Please design the cap that closes a hollow servo drive at the back, holds the rotor's rear bearing and carries the brake. An arm has three, so we need 300 a year.

Zero is the housing's rear face, plus is into the housing, and angles are seen from the front.

- Housing: Ø116 outside, bore Ø99.91, free to +2.5.
- Bearing 6809 (45 × 58 × 7): outer ring from −6.5 to +0.5. It fixes the rotor along the axis against a 50 N preload.
- Brake: face at −8, spigot Ø57.98 × 1.5. Three M3 screws on Ø108, at 30°, 150° and 270°, run through to the housing. It holds 5 N·m.
- Circuit board: four M3 posts on Ø108 at 45°, 135°, 225° and 315°.
- Earth post: M3 on Ø106 at 203°.
- Motor plug: 9 mm wide at 180°, from the outside in to radius 50.5.

What matters is that the bearing runs true to the motor's bore. The cap is therefore turned from 6061, bearing seat first and then the pilot, and notched, drilled and tapped last.

It is a disc of Ø116, 8 mm thick between housing and brake. The pilot of Ø99.89 enters the housing by 2 mm and stays 0.5 mm clear of the motor.

The bearing's bore is Ø58.02 and 8.5 mm deep: 7 for the bearing and 1.5 for the brake's spigot, which closes it from behind. A lip of Ø53 bore stops the ring in front. So the brake traps the bearing, and no retaining ring is needed.

The three brake screws pass through 3.4 mm holes and clamp brake and cap together. At 5 N·m they see 5 / 0.054 = 93 N in all. Posts and earth screw into M3 threads through the full 8 mm. A notch 11 mm wide and 8.5 deep lets the plug by, with 1 mm to spare on each side.

The model, in OpenSCAD:

```openscad
// Rear cap large.

$fn = 96;
eps = 0.01;

// Round things are given by their radius.
stator = 50;
bearing = 29;
housing = 58;
screws = 54;
screw = 3;
shrink = 0.045;

BEARING_WIDTH = 7;
CAP = 8;
SPIGOT = 1.5;
SLIP = 0.008;  // bearing bores H6, and the pilots that centre a rotor in its gear, on the radius
SOCKET_WIDTH = 9;  // the motor's socket
SOCKET_DEPTH = 7.5;
CORNERS = [45, 135, 225, 315];
BRAKE_SCREWS = [30, 150, 270];
EARTH_ANGLE = 157;
CLEAR = 3.4;
edge = 0.3;

module polar(radius, angles) {
    for (a = angles)
        rotate([0, 0, a]) translate([radius, 0, 0]) children();
}

module through(d, depth) {
    translate([0, 0, -depth - eps]) cylinder(d = d, h = depth + 2 * eps);
}

module rounded_plate(length, width, corner) {
    offset(r = corner) offset(delta = -corner)
        square([length, width], center = true);
}

// The way for the motor's socket, open to the outside.
module socket_notch(low, high) {
    translate([-housing, 0, low - eps])
        linear_extrude(high - low + 2 * eps)
            rounded_plate(2 * SOCKET_DEPTH + 2, SOCKET_WIDTH + 2, 1.7);
}

// The rear bearing locates the rotor: its outer ring lies between this shoulder and the brake's spigot.
module rear_cap_section() {
    pilot = stator - shrink - SLIP;
    shoulder = SPIGOT - CAP + BEARING_WIDTH;
    seat = bearing + SLIP;
    lip = bearing - 2.5;
    polygon([
        [seat, -CAP + edge], [seat + edge, -CAP],
        [housing - edge, -CAP], [housing, -CAP + edge],
        [housing, -edge], [housing - edge, 0],
        [pilot, 0],
        [pilot, 2 - edge], [pilot - edge, 2],
        [lip + edge, 2], [lip, 2 - edge],
        [lip, shoulder + edge], [lip + edge, shoulder],
        [seat, shoulder]
    ]);
}

difference() {
    rotate_extrude($fn = 360) rear_cap_section();
    polar(screws, BRAKE_SCREWS) through(CLEAR, CAP);
    polar(screws, CORNERS) through(screw, CAP);
    // EARTH_ANGLE is seen from behind.
    polar(screws - 1, [-EARTH_ANGLE]) through(3, CAP);
    socket_notch(-CAP, 2);
}
```
